The last stage of a telescoping carrier takes a wafer pallet from a lock into a vacuum chamber. Design this stage.

Datum: its rear edge, on the centre line. The pallet is 584 mm across and 3 mm thick, with its centre 312 mm forward. A table 544 mm wide and, with its shield, 595 mm long, centred under the pallet, must rise between the arms and lift the pallet off, and the front must be open so that the carrier can withdraw.

On each side runs a slide bar, 590 mm long, its inner face 303 mm from the centre line. Bought rollers, 16 to 17 mm across on M5 studs 8 mm long, run in its track at your part's mid-height. At the start both rear edges are level; your part then moves 415 mm forward along the bars. A drive wire is clamped on top, 30 mm forward and 296 mm to each side.

Load: 10 kg. High vacuum, no grease. Twenty a year.

After 415 mm of travel only the last 175 mm of the bars lies beside the fork. The rollers therefore sit 9 and 165 mm from the rear edge, as far apart as the bars allow.

The fork is milled in one from 20 mm 304 plate, because four roller seats on a welded frame would not stay true. It is 602 mm wide and 452 mm long. Its arms are 25 mm wide and 552 mm apart, which gives the table 4 mm on each side.

Each arm carries 49 N, 147 mm beyond its front roller: 7.2 N m on a 25 × 20 mm section, or 4.3 MPa. Stiffness is ample too, at about 0.03 mm under the load, with the bending between the rollers counted.

A 585 mm recess, 3 mm deep, holds the pallet flush with the top on ledges up to 16.5 mm wide. M5 holes in the sides take the rollers, and an M4 hole on each arm takes the wire's clamp. Left blind, these holes would trap air, which then seeps into the vacuum: the rollers' studs fill only 8 of 12 mm. So each hole has a 2 mm vent from the underside into its inner end, 291 mm from the centre line for the rollers and on the hole's own axis for the clamp.

The model, in FreeCAD:

```python
"""Fork."""

import FreeCAD as App
import Part
from FreeCAD import Vector

AXIS_X, AXIS_Y = 345, 520
TABLE_D = 584
PALLET_T = 3
LOCK_AT = (-100, AXIS_Y, 985)
DRUM_X = AXIS_X - LOCK_AT[0]
STAGE = 415
CARRIER_REAR = -697
FORK_L = 452
PALLET_X = DRUM_X - 2 * STAGE
SLIDE_Y = 312
FORK_IN = 276
FORK_OUT = 301
FORK_H = 20
FORK_ROLLERS = (9, 165)
FORK_BACK = 10
FORK_CORNER = 10
WIRE_R = 8
FORK_ANCHOR = 30
VENT_D = 2
VENT_Y = 291  # between the end of a roller's stud and the end of its hole


def drill(d, z0, z1, x, y):
    return Part.makeCylinder(d / 2, z1 - z0, Vector(x, y, z0))


fork = Part.makeBox(FORK_L, 2 * FORK_OUT, FORK_H, Vector(0, -FORK_OUT, -FORK_H / 2))

opening = Part.makeBox(2 * FORK_L - FORK_BACK, 2 * FORK_IN, 2 * FORK_H,
                       Vector(FORK_BACK, -FORK_IN, -FORK_H))
corners = [e for e in opening.Edges
           if abs(e.CenterOfMass.x - FORK_BACK) < 0.01 and abs(e.CenterOfMass.y) > 1]
opening = opening.makeFillet(FORK_CORNER, corners)
fork = fork.cut(opening)

fork = fork.cut(drill(TABLE_D + 1, FORK_H / 2 - PALLET_T, FORK_H, PALLET_X - CARRIER_REAR, 0))

for side in (-1, 1):
    for x in FORK_ROLLERS:
        fork = fork.cut(Part.makeCylinder(5 / 2, 12, Vector(x, side * FORK_OUT, 0), Vector(0, -side, 0)))
        fork = fork.cut(drill(VENT_D, -FORK_H / 2, 0, x, side * VENT_Y))
    fork = fork.cut(drill(4, FORK_H / 2 - 9, FORK_H / 2, FORK_ANCHOR, side * (SLIDE_Y - 2 * WIRE_R)))
    fork = fork.cut(drill(VENT_D, -FORK_H / 2, FORK_H / 2, FORK_ANCHOR, side * (SLIDE_Y - 2 * WIRE_R)))

result = fork.removeSplitter()
Part.show(result)
```
